- Lets a prosthetic thumb be swung by hand from opposite the fingers to beside the palm, and stay where it is put.
- Turns on a 5 mm bolt shoulder between two bronze washers, 11 mm across and 6.7 mm apart, pressed together with 540 N.
- The thumb's knuckle axis lies 19 mm from the swing axis. Its module seats 12 mm short of that, on a base 17 mm wide with a pocket 10.2 × 3.1 mm, 6 deep, corner radii 1.1.
- An M3 set screw in that base presses down from above, 9.25 mm from the swing axis.
- A fixed 3 mm pin, 7.6 mm from the axis, passes the full height. Seen from above and counted anticlockwise from the thumb, it must be free from 141° to 243° and stop the swing at both ends.
- Away from the thumb, stay within 9 mm of the axis.
- Load: 1 N m of bending at the seat. One per hand, 100 a year.

This piece is a friction hub, a stop and a seat in one, so I mill it from 7075 aluminium and hard-anodise it for the rubbing faces.

The hub is 11 mm across and 6.7 mm high, to match the washers, at a pressure of about 7 MPa. Its bore is 5.03 mm on the 5 mm shoulder. Round its middle runs a 3 mm flange of 8.6 mm radius. A notch in the flange lets the pin travel its 102°, and its ends are the stops. The notch's floor is at 5.8 mm radius, 0.3 mm clear of the pin.

Toward the thumb the flange becomes a 13 mm wide shoulder, 7 mm from the axis, where the module seats. A tongue 8 mm wide, 3 mm thick and 5.7 mm long enters the pocket. Bending there is 1 N m / 12 mm³ = 83 MPa, far below the alloy's yield. A dimple 0.5 mm deep in the upper face takes the set screw's point.

The model, in CadQuery:

```python
"""Swivel. About the swing axis, with its tongue along +x."""

from math import asin, cos, degrees, radians, sin
import cadquery as cq

SWING_HEADING = 182
SWING_RANGE = (-12, 90)
THUMB_OFFSET = 19
SPINDLE_PLAY = 0.03
BUILD_HEIGHT = 12
TONGUE_WIDTH, TONGUE_HEIGHT, PLATE_T = 8, 5.7, 3
DIGIT_SCREW_Z = -9.75
DIMPLE_D = 3.2
DIMPLE = 0.5
PIVOT_D = 5
SWIVEL_R = 5.5
SWIVEL_HEIGHT = 6.7
STOP_R = 7.6
STOP_D = 3
SWIVEL_FLANGE_R = 8.6
BRACKET_HEADING = -25
BRACKET_WIDTH = 13


def polar(radius, angle):
    return radius * cos(radians(angle)), radius * sin(radians(angle))


shoulder = THUMB_OFFSET - BUILD_HEIGHT
pin = BRACKET_HEADING - SWING_HEADING
extra = degrees(asin(STOP_D / 2 / STOP_R))
notch = (  # the stop pin runs in it
    cq.Workplane("XY")
    .polyline([(0, 0), *(polar(15, pin + angle) for angle in (SWING_RANGE[0] - extra, sum(SWING_RANGE) / 2, SWING_RANGE[1] + extra))])
    .close()
    .extrude(PLATE_T / 2, both=True)
    .cut(cq.Workplane("XY").circle(SWIVEL_R + 0.3).extrude(PLATE_T, both=True))
    .edges("|Z")
    .filter(lambda e: e.Center().Length < SWIVEL_R + 1)
    .fillet(1.1)
)
tongue = (
    cq.Workplane("XY")
    .box(2 * TONGUE_HEIGHT, TONGUE_WIDTH, PLATE_T)
    .edges("|Z")
    .fillet(0.8)
    .translate((shoulder, 0, 0))
)
swivel = (
    cq.Workplane("XY")
    .circle(SWIVEL_FLANGE_R)
    .extrude(PLATE_T / 2, both=True)
    .cut(cq.Workplane("XY", origin=(shoulder, 0, 0)).box(5, 20, 2 * PLATE_T, centered=(False, True, True)))
    .union(cq.Workplane("XY").box(shoulder, BRACKET_WIDTH, PLATE_T, centered=(False, True, True)))
    .union(tongue)
    .cut(notch)
    .union(cq.Workplane("XY").circle(SWIVEL_R).extrude(SWIVEL_HEIGHT / 2, both=True))
    .faces(">Z")
    .workplane(origin=(0, 0, 0))
    .hole(PIVOT_D + SPINDLE_PLAY)
    .copyWorkplane(cq.Workplane("XY", origin=(THUMB_OFFSET + DIGIT_SCREW_Z, 0, PLATE_T / 2)))
    .circle(DIMPLE_D / 2)
    .cutBlind(-DIMPLE)
)

result = swivel
```
